- Seals a terminal box on its pad on a motor housing against dust and water jets.
- Datum: the pad's centre, sides parallel to x and y.
- Pad: 77 square, flat. Its opening is a cross of two rectangles, 68 x 46 and 46 x 68, with sharp cast edges.
- Box: flat underside of the same outline, with four round stops 11 in diameter and 1.2 high at (±29, ±29). M6 screws pass through the stops and pull them down on the pad. Two windows in the underside, about 44 x 22 at (0, ±21), let the wires into the box.
- Six wires with ring lugs pass through the opening and must not chafe on its edges.
- The box can be refitted in four positions.
- Outdoor air, oil mist, up to about 100 °C.
- 30,000 a year.

The stops fix the squeezed height at 1.2 mm. Rubber 1.5 mm thick is then squeezed by 20%, enough to seal and not enough to push the sheet out sideways. NBR stands the oil and the heat. Plain NBR cracks at its bare edge in the ozone of outdoor air, so the sheet must be of an ozone-resistant grade that is good for 100 °C.

The outline is the pad's, 77 mm square. Four 11.4 mm holes clear the stops, so metal meets metal there. The opening is also a cross, 62 x 40 mm both ways. That brings the rubber 3 mm inside the pad's opening all round, and the wires lean on rubber instead of the pad's cast edge. Towards the middle, the edges of the box's windows stay bare, and must be free of burrs.

The narrowest web, between a stop hole and the opening, is about 3.5 mm, which a steel-rule die still cuts cleanly. The shape repeats every quarter turn, so it fits in each position of the box.

The model, in build123d:

```python
"""Box gasket."""

from build123d import *

SIDES = (-1, 1)
PAD_W = 77
PAD_WALL = 4.5
PAD_SCREWS = 58
PAD_HOLES = [(i * PAD_SCREWS / 2, j * PAD_SCREWS / 2) for i in SIDES for j in SIDES]  # the box fits in four positions
GASKET_T = 1.5
STOP_R = 5.5
CUT = Mode.SUBTRACT


def pad_opening(inset=0):
    """The inside of the box pad, with a screw boss in each corner."""
    a, b = PAD_W - 2 * (PAD_WALL + inset), PAD_SCREWS - 2 * (6 + inset)
    with BuildSketch() as opening:
        Rectangle(a, b)
        Rectangle(b, a)
        fillet(opening.vertices(), 4)
    return opening.sketch


with BuildPart() as gasket:
    with BuildSketch():
        RectangleRounded(PAD_W, PAD_W, 8)
        with Locations(PAD_HOLES):
            Circle(STOP_R + 0.2, mode=CUT)
        add(pad_opening(3), mode=CUT)  # passes the lugs, and keeps the leads off the pad's cast edges
    extrude(amount=GASKET_T)

result = gasket.part
```
